The operator watches a 3 W, 355 nm laser at work through this pane, and swings it open to clear a jam.

Datum: middle of the machine's front, at the window's mid-height; y runs rearward.

- It continues the cover's skin: 176 wide, front corners of outside radius 22. The opening is 129 high.
- Left: a hinge with its axis at y 45 lies outside the pane; M3 screws at y 35.5, z -45, 0, 45, into a threaded strip inside.
- Right: it ends at y 140, in front of a panel whose face is at x 82.6. Its rear edge stands free there and is the finger grip.
- A steel stiffener is bonded inside the right leg, y 62 to 135, with M1.6 safety screws at y 72 and 122, z ±55, reaching 2 mm into the pane.
- Optical density 5 at 355 nm; nothing may pierce the outside at the stiffener.
- 8 N opens it. 150 a year.

Density 5 lets through 3 W / 100,000 = 0.03 mW even of the full beam, and filter-grade cast acrylic gives it while staying transparent. One sheet bent hot over a form wraps both corners without a joint that could leak light.

The sheet is 5 mm thick. Its inner face then lies at x 83, just clear of the panel behind, and the inside bend radius is 17 mm. The height of 126.6 mm leaves 1.2 mm above and below. The free end's corners are rounded to 5.8 mm, since fingers take hold there.

Hinge screws pass through 3.4 mm holes into the strip. The safety screws get blind threads: drilled 3.1 mm deep, they leave the outer face closed. All holes are drilled in a jig after bending, because bending would shift them.

CAD program (CadQuery, mm):

```python
"""Window pane. A door: hinged on the left wall, and opened by its rear edge, which stands free in the recess."""

import cadquery as cq

SHEET_HEAVY = 1.52
GAP = 0.3  # between covers
PITCH = {1.6: 0.35, 2: 0.4, 3: 0.5, 4: 0.7, 5: 0.8}
CLEAR = {1.6: 2, 2: 2.4, 3: 3.4, 4: 4.5, 5: 5.5, 5.5: 6}
NYLON_WASHER = (1.7, 4, 0.5)  # for M1.6
WIDTH = 176
CORNER = 22
HALF = WIDTH / 2
WINDOW_H, WINDOW_END, WINDOW_GAP = 129, 140, 1.2
RECESS_R = 7
PANE_T, PANE_H = 5, WINDOW_H - 2 * WINDOW_GAP
HINGE_Y = 45
HINGE_HOLES = 19
HINGE_PITCH = 45
CARRIER_H = 125
CARRIER_LEG = 15
PANE_RUN_OUT = 1.6  # pitches: the blind threads for the carrier leave the pane's outer face closed
CARRIER_X = HALF - PANE_T - SHEET_HEAVY


def both(size, about=0.0):
    return about - size / 2, about + size / 2


PANE_SCREWS = [(HINGE_Y - HINGE_HOLES / 2, n * HINGE_PITCH) for n in (-1, 0, 1)]
CARRIER_SCREWS = [(y, z) for y in (72, 122) for z in both(CARRIER_H - CARRIER_LEG)]


def tapped(plane, points, d, length, spare=0.0, run_out=2):
    """Blind threads: the tap goes run_out pitches past the screw and its spare travel, the drill as many further."""
    pitch = PITCH[d]
    holes = plane.pushPoints(points)
    tap = holes.circle(d / 2).extrude(length + spare + run_out * pitch)
    drill = holes.circle((d - pitch) / 2).extrude(length + spare + 2 * run_out * pitch)
    return tap.union(drill)


INNER = HALF - PANE_T

pane = (
    cq.Workplane("XY")
    .moveTo(-HALF, HINGE_Y - GAP)
    .lineTo(-HALF, CORNER)
    .tangentArcPoint((-HALF + CORNER, 0), relative=False)
    .lineTo(HALF - CORNER, 0)
    .tangentArcPoint((HALF, CORNER), relative=False)
    .lineTo(HALF, WINDOW_END)
    .lineTo(INNER, WINDOW_END)
    .lineTo(INNER, CORNER)
    .tangentArcPoint((HALF - CORNER, PANE_T), relative=False)
    .lineTo(-HALF + CORNER, PANE_T)
    .tangentArcPoint((-INNER, CORNER), relative=False)
    .lineTo(-INNER, HINGE_Y - GAP)
    .close()
    .extrude(PANE_H / 2, both=True)
    .faces(">Y")
    .edges("|X")
    .fillet(RECESS_R - WINDOW_GAP)
)

hinge_holes = (
    cq.Workplane("YZ", origin=(-HALF - 1, 0, 0))
    .pushPoints(PANE_SCREWS)
    .circle(CLEAR[3] / 2)
    .extrude(PANE_T + 2)
)
carrier_holes = tapped(
    cq.Workplane("YZ", origin=(CARRIER_X - NYLON_WASHER[2], 0, 0)),
    CARRIER_SCREWS,
    d=1.6,
    length=4,
    run_out=PANE_RUN_OUT,
)

result = pane.cut(hinge_holes).cut(carrier_holes)
```
